- Forms the threaded mouth of a drone's 10 litre pesticide tank, and stays on it for life without leaking.
- Heights count from the tank's flat top, which is 81 mm wide there.
- Tank: HDPE, 2.5 mm wall, 70 mm hole.
- Cap: 76 × 2 mm internal thread from 20 to 34.5 mm; its skirt ends at 20 mm.
- Gasket: 75 mm outside, 64 mm inside, pressed down on a face at 37 mm.
- Strainer basket: rim 66 × 1.8 mm, body 61 mm across just below it. It must sit under the gasket and lift out.
- A 40 mm filling hose goes into the basket.
- Pesticide, sun, daily opening. 120 a year.

A lasting joint without screws or sealant means welding, so the neck is HDPE like the tank. It is round throughout and can be spin welded. At 120 a year it is turned from thick tube; a mould would not pay.

A 69.4 mm spigot centres it in the 70 mm hole. The 78 mm flange gives the weld a band 4 mm wide all round and still lies on the flat top. The flange ends at 18 mm, 2 mm below the cap's skirt, so the cap tightens on the gasket and not on the neck.

The 76 × 2 mm thread runs from 22 to 37 mm. A 73 mm groove below it gives the threading tool its run-out.

The bore is 63 mm, which passes the basket's body but not its rim. The rim drops into a recess 67 mm wide and 2 mm deep, so it lies 0.2 mm under the sealing face.

The part in CadQuery (millimetres):

```python
"""Filler neck."""

import cadquery as cq

FILL_HOLE = 70
FILL_THREAD = 76
NECK_TOP = 37
STRAINER_SEAT = 35

spigot = (FILL_HOLE - 0.6) / 2
thread = FILL_THREAD / 2

# The closed half section (radius, z) of the turned outline, edge breaks included.
FILL_NECK = [
    (spigot - 0.5, -3), (spigot, -3 + 0.5), (spigot, 0),
    (78 / 2, 0), (78 / 2, 18),
    (73 / 2, 18), (73 / 2, 22),
    (thread, 22), (thread, NECK_TOP - 1), (thread - 1, NECK_TOP),
    (67 / 2, NECK_TOP), (67 / 2, STRAINER_SEAT),
    (63 / 2, STRAINER_SEAT), (63 / 2, -3),
]

neck = cq.Workplane("XZ").polyline(FILL_NECK).close().revolve(360, (0, 0), (0, 1))

result = neck
```
